Two 5 mm steel ropes leave the underside of an overhead lift. This part closes the opening there, keeps the ropes off the steel, and holds the hoses that go down with them.

Datum: midway between the ropes, x forward, y sideways.
- The ropes hang at (0, ±75) and leave their sheaves 80 mm above this part. They must swing 2 degrees freely; beyond that they may rub, with up to 50 N sideways.
- It hangs from the lower edges of two steel cheeks, which have M4 threads at x −70 and 20, y ±93.
- Room: x −92 to 39, y ±113.
- One M20 hose gland beside each rope, with 9 mm of thread. The hoses wind round the ropes in coils of about 60 mm diameter.
- Indoor use; 40 a year.

A steel rope will touch this plate now and then, so the plate must be the softer and more slippery of the two. Acetal needs no grease and no bushes.

I make it 10 mm thick, so the gland's 9 mm of thread fits in the plate itself and no nut is needed behind. The rope holes are 14 mm, which leaves 4.5 mm round the rope. The plate's lower face is 90 mm below the point where the rope leaves its sheave, so the rope swings 2.9 degrees before it rubs.

Each gland sits 30 mm behind its rope. That is the coil's radius, so the hose enters its coil without a sideways step, and 13 mm of material stays between the two holes.

The plate is 126 × 224 mm, 1 mm clear at the front and sides. It is laser cut, then drilled and tapped.

The model, in FreeCAD:

```python
"""Rope guide. Drawn in (x, y)."""

import FreeCAD as App
import Part
from FreeCAD import Vector

SIDES = (-1, 1)
CLEAR = {4: 4.5, 5: 5.5, 6: 6.6, 8: 9, 10: 11, 12: 13, 16: 17}  # clearance holes
ROPE_Y = 75
CHASSIS_W = 226
FRAME_T = 8
FRONT_X = 39
STUB_OFF = 14
OUTLET_Y = ROPE_Y + STUB_OFF
ROPE_GUIDE_T, ROPE_GUIDE_BACK, ROPE_GUIDE_SCREWS = 10, -88, (-70, 20)
COIL_D = 60
COIL_GLAND = 20


def hole(x, y, radius):
    return Part.makeCylinder(radius, ROPE_GUIDE_T + 2, Vector(x, y, -1))


w = CHASSIS_W / 2 - 1
guide = Part.makeBox(FRONT_X - 1 - ROPE_GUIDE_BACK, 2 * w, ROPE_GUIDE_T, Vector(ROPE_GUIDE_BACK, -w, 0))
guide = guide.makeFillet(3, [e for e in guide.Edges if e.BoundBox.ZLength > ROPE_GUIDE_T / 2])

holes = [hole(0, s * ROPE_Y, 7) for s in SIDES]
holes += [hole(-COIL_D / 2, s * ROPE_Y, COIL_GLAND / 2) for s in SIDES]
holes += [hole(x, s * (OUTLET_Y + FRAME_T / 2), CLEAR[4] / 2) for x in ROPE_GUIDE_SCREWS for s in SIDES]

result = guide.cut(holes)
Part.show(result)
```
